Needed: 300 a year of the central body of a vacuum gripper, which carries its frame and shares air among four hoses. Measure from the lower end of its post, z = 0.

- Below: a 20 H7 socket 10.5 mm deep. A 3 mm dowel stands 3.5 mm up from its floor at y = -7. Two opposite M6 screws with 90° points press in along x at z = 4.5 and must draw the hub down.
- Above: two clamp seats rest at z = 60, centred at x = ±6.5. Each has a round-ended key 11.95 x 5.95 x 2 mm, long along y. Four M4 screws at x = ±6.5, y = ±10 reach 8.3 mm below z = 60.
- Air at -60 kPa: an R 1/8 supply from +y, and two M5 hose fittings, 10.5 mm across, on each x side.
- Sliding connectors must be able to come in to x = ±22 above z = 52.5; the fittings must pass beneath.
- Tilting load at the socket: 6 N m.

A post and a wider head with drilled air ways suit turning from one 6061 bar, followed by milling. One piece saves a joint between post and head. The post is 19.97 mm across, with a 2 mm fillet under the 45 mm head. Its conical seats lie at z = 4.8, 0.3 mm above the screws, so the points push it down.

The head is 19 mm high. Flats 40 mm apart give the fittings' gaskets a face and let the connectors come in to x = ±20. The ports lie at z = 46.5, so a 10.5 mm fitting tops out at 51.75, under the connectors.

The inlet opens into a 6 mm gallery, which crosses two 3 mm drillings. Each drilling serves one port on either side, so four outlets need no cross plugs. In the top face, pockets 2.3 mm deep take the keys without touching their ends, and the M4 threads run 9.5 mm deep.

CAD program (build123d, mm):

```python
"""Hub."""

from math import radians, tan
from build123d import *

M4 = 4
M4_PITCH = 0.7
M4_DRILL = 3.3
M5 = 5
M5_PITCH = 0.8
M5_DRILL = 4.2
DRILL_POINT = 140
THREAD_MOUTH = 0.2
REAM_STOCK, REAM_RUN_OUT = 0.2, 0.6
LEAD_IN = 0.4
EDGE = 0.5
DOWEL_D = 3
DOWEL_R = 7
DOWEL_DEPTH, DOWEL_PLAY = 4, 0.02  # the post slips over it
POST_SCREW_Z = 4.5  # above the socket's floor
CONE_SEAT_D, CONE_SEAT_RISE = 6.6, 0.3  # the seats lie this much higher than the screws
HUB_H, HEAD_H = 60, 19
HEAD_D, PORT_FLATS, INLET_FLATS = 45, 40, 42
POST_D, POST_FILLET = 19.97, 2  # 20 f7
PORT_PITCH = 11
PORT_DROP = 13.5  # low enough for a connector to pass over the fittings
PORT_THREAD, PORT_WAY = 5, 3
INLET_D, INLET_PITCH, INLET_DRILL = 9.728, 0.907, 8.5  # Rc 1/8 (ISO 7-1); its 1:16 taper is drawn and cut parallel, at the gauge diameter
INLET_DROP, INLET_THREAD = 11.5, 7
GALLERY_D, GALLERY_DEPTH = 6, 29
STRAP_THREAD = 9.5
STRAP_PITCH, STRAP_SCREW_PITCH = 13, 20
KEY_L, KEY_W, KEY_H = 12, 6, 2  # the pocket in the hub's face that locates and clocks a seat
KEY_FLOOR_GAP = 0.3
SIDES = {"right": 1, "left": -1}
FLIP = Rot(180, 0, 0)


def turned(outline):
    """A solid of revolution about Z, from its outline as (radius, z)."""
    with BuildPart() as solid:
        with BuildSketch(Plane.XZ):
            Polygon(*outline, align=None)
        revolve(axis=Axis.Z)
    return solid.part


def point_length(d):
    return d / 2 / tan(radians(DRILL_POINT / 2))


def drilled_depth(thread_depth, pitch):
    """A blind thread is drilled two and a half pitches deeper."""
    return thread_depth + 2.5 * pitch


def blind_hole(d, depth, mouth=0):
    """A drilled hole from z = 0 down, with its point and a chamfered mouth."""
    top = [(d / 2 + mouth, 0), (d / 2, -mouth)] if mouth else [(d / 2, 0)]
    return turned([(0, 0), *top, (d / 2, -depth), (0, -depth - point_length(d))])


def reamed_hole(d, depth):
    """A blind dowel hole from z = 0 down; its drill goes on past the reamer."""
    drill, end = d - REAM_STOCK, depth + REAM_RUN_OUT
    return turned([(0, 0), (d / 2 + THREAD_MOUTH, 0), (d / 2, -THREAD_MOUTH), (d / 2, -depth),
                   (drill / 2, -depth), (drill / 2, -end), (0, -end - point_length(drill))])


def tapped_hole(d, pitch, drill, depth):
    """A blind thread from z = 0 down."""
    end = drilled_depth(depth, pitch)
    return turned([(0, 0), (d / 2 + THREAD_MOUTH, 0), (d / 2, -THREAD_MOUTH), (d / 2, -depth),
                   (drill / 2, -depth), (drill / 2, -end), (0, -end - point_length(drill))])


def from_both_sides(radius, z):
    """Two opposite places on the X axis, z pointing out."""
    return [Pos(side * radius, 0, z) * Rot(0, side * 90, 0) for side in SIDES.values()]


def port_places():
    """The four outlets in the hub's flats, z pointing out."""
    return [Pos(side * PORT_FLATS / 2, y, HUB_H - PORT_DROP) * Rot(0, side * 90, 0)
            for side in SIDES.values() for y in (PORT_PITCH / 2, -PORT_PITCH / 2)]


post, rim, under = POST_D / 2, HEAD_D / 2, HUB_H - HEAD_H
with BuildPart() as hub:
    with BuildSketch(Plane.XZ) as outline:
        Polygon((0, 0), (post - EDGE, 0), (post, EDGE), (post, under), (rim - EDGE, under), (rim, under + EDGE),
                (rim, HUB_H - EDGE), (rim - EDGE, HUB_H), (0, HUB_H), align=None)
        fillet(outline.vertices().sort_by_distance((post, under))[0], POST_FILLET)
    revolve(axis=Axis.Z)
    with BuildPart(mode=Mode.INTERSECT) as flats:
        Box(PORT_FLATS, INLET_FLATS, HUB_H, align=(Align.CENTER, Align.CENTER, Align.MIN))
        chamfer(flats.faces().sort_by(Axis.Z)[-1].edges(), EDGE)
    # Air: the inlet's gallery crosses two drillings that end in the four outlets
    with Locations(Pos(0, INLET_FLATS / 2, HUB_H - INLET_DROP) * Rot(-90, 0, 0)):
        add(tapped_hole(INLET_D, INLET_PITCH, INLET_DRILL, INLET_THREAD), mode=Mode.SUBTRACT)
        add(blind_hole(GALLERY_D, GALLERY_DEPTH), mode=Mode.SUBTRACT)
    with Locations(*port_places()):
        add(tapped_hole(M5, M5_PITCH, M5_DRILL, PORT_THREAD), mode=Mode.SUBTRACT)
        add(blind_hole(PORT_WAY, PORT_FLATS / 2), mode=Mode.SUBTRACT)
    with Locations((0, 0, HUB_H)):
        with GridLocations(STRAP_PITCH, STRAP_SCREW_PITCH, 2, 2):
            add(tapped_hole(M4, M4_PITCH, M4_DRILL, STRAP_THREAD), mode=Mode.SUBTRACT)
    with BuildSketch(Plane.XY.offset(HUB_H)):
        with GridLocations(STRAP_PITCH, 0, 2, 1):
            SlotOverall(KEY_L, KEY_W, rotation=90)
    extrude(amount=-KEY_H - KEY_FLOOR_GAP, mode=Mode.SUBTRACT)
    mouths = hub.faces().sort_by(Axis.Z)[-1].inner_wires().sort_by(SortBy.LENGTH)[-2:]
    chamfer(mouths.edges(), LEAD_IN)
    with Locations(*from_both_sides(post, POST_SCREW_Z + CONE_SEAT_RISE)):
        add(turned([(0, 0), (CONE_SEAT_D / 2, 0), (0, -CONE_SEAT_D / 2)]), mode=Mode.SUBTRACT)
    with Locations(Pos(0, -DOWEL_R, 0) * FLIP):
        add(reamed_hole(DOWEL_D + DOWEL_PLAY, DOWEL_DEPTH), mode=Mode.SUBTRACT)

result = hub.part
```
